Behind each of a gear pump's two floating side plates, a seal must divide outlet pressure from suction. It also presses the plate lightly on the gears at rest.

The seal lies in a cover groove 4 mm wide and 2.4 deep. Origin: midway between the gear axes. The groove's low-pressure wall follows the outlet side, +x, of two 22 mm bushes at (0, ±16), crosses between them at x = -5, and leaves them along y = ±16.5 to x = -21. The plate's back is 0.06 mm off the cover.

A nylon strip lines that wall. It is L-shaped: 0.6 mm thick down the wall, with a flange 1.4 wide and 1.2 thick against the plate. It stops at x = -18.5, and the seal must close the groove beyond it.

Pressure difference is 210 bar. Hydraulic oil, -20 to 80 °C. Eight thousand a year.

Nitrile rubber suits the oil and its temperature, and a shut mould forms the 3-shaped line in one piece.

The section is an L that fits under the strip. Its tall part is 3.0 mm high and is squeezed to 2.46 between groove and plate, or 18 per cent. Its foot is 1.6 mm high under the strip's 1.2 mm flange and is squeezed to 1.26, or 21 per cent. So the foot presses the strip on the plate, and the tall part seals directly.

Rubber swells and can't be compressed, so the groove mustn't be full. The seal's outer side lies 2.7 mm from the low-pressure wall; rubber and strip together fill 77 per cent of the section.

At each end the last 2.5 mm is a full block, 2.7 x 3.0 mm. It reaches the wall where the strip has stopped, and so closes the path round the strip's end.

CAD program (CadQuery, mm):

```python
"""Balance seal. An L section at its free height, whose foot presses the back-up strip on the plate; beyond the strip its full ends seal on the groove's wall."""

import math
import cadquery as cq

CENTRES = 32
IDLER = (0, CENTRES / 2)
BUSH_OD = 22
LEG_X = -21
LEG_Y = 16.5
BRIDGE_X = -5
RUBBER_W, RUBBER_H, FOOT_H, END_L = 2.7, 3, 1.6, 2.5
STRIP_W = 1.4
STRIP_WALL = 0.6


def balance_corners(out):
    """Where the balance seal's line meets the idler's bush: at the leg, and at the bridge between the bushes."""
    r, x, y = BUSH_OD / 2 + out, BRIDGE_X + out, LEG_Y + out
    return (-math.sqrt(r**2 - (y - IDLER[1]) ** 2), y), (x, IDLER[1] - math.sqrt(r**2 - x**2))


def balance_line(out):
    """The 3-shaped line of the balance seal, moved out from its low-pressure wall and closed across the ends of its legs."""
    (leg_x, leg_y), (bridge_x, bridge_y) = balance_corners(out)
    r = BUSH_OD / 2 + out
    return (
        cq.Workplane("XY")
        .moveTo(LEG_X, leg_y)
        .lineTo(leg_x, leg_y)
        .threePointArc((r, IDLER[1]), (bridge_x, bridge_y))
        .lineTo(bridge_x, -bridge_y)
        .threePointArc((r, -IDLER[1]), (leg_x, -leg_y))
        .lineTo(LEG_X, -leg_y)
        .close()
    )


def balance_band(inner, outer, height):
    return balance_line(outer).extrude(height).cut(balance_line(inner).extrude(height))


ends = (
    cq.Workplane("XY")
    .pushPoints([(LEG_X + END_L / 2, side * (LEG_Y + RUBBER_W / 2)) for side in (-1, 1)])
    .rect(END_L, RUBBER_W)
    .extrude(RUBBER_H)
)

result = (
    balance_band(STRIP_WALL, RUBBER_W, FOOT_H)
    .union(balance_band(STRIP_W, RUBBER_W, RUBBER_H))
    .union(ends)
)
```
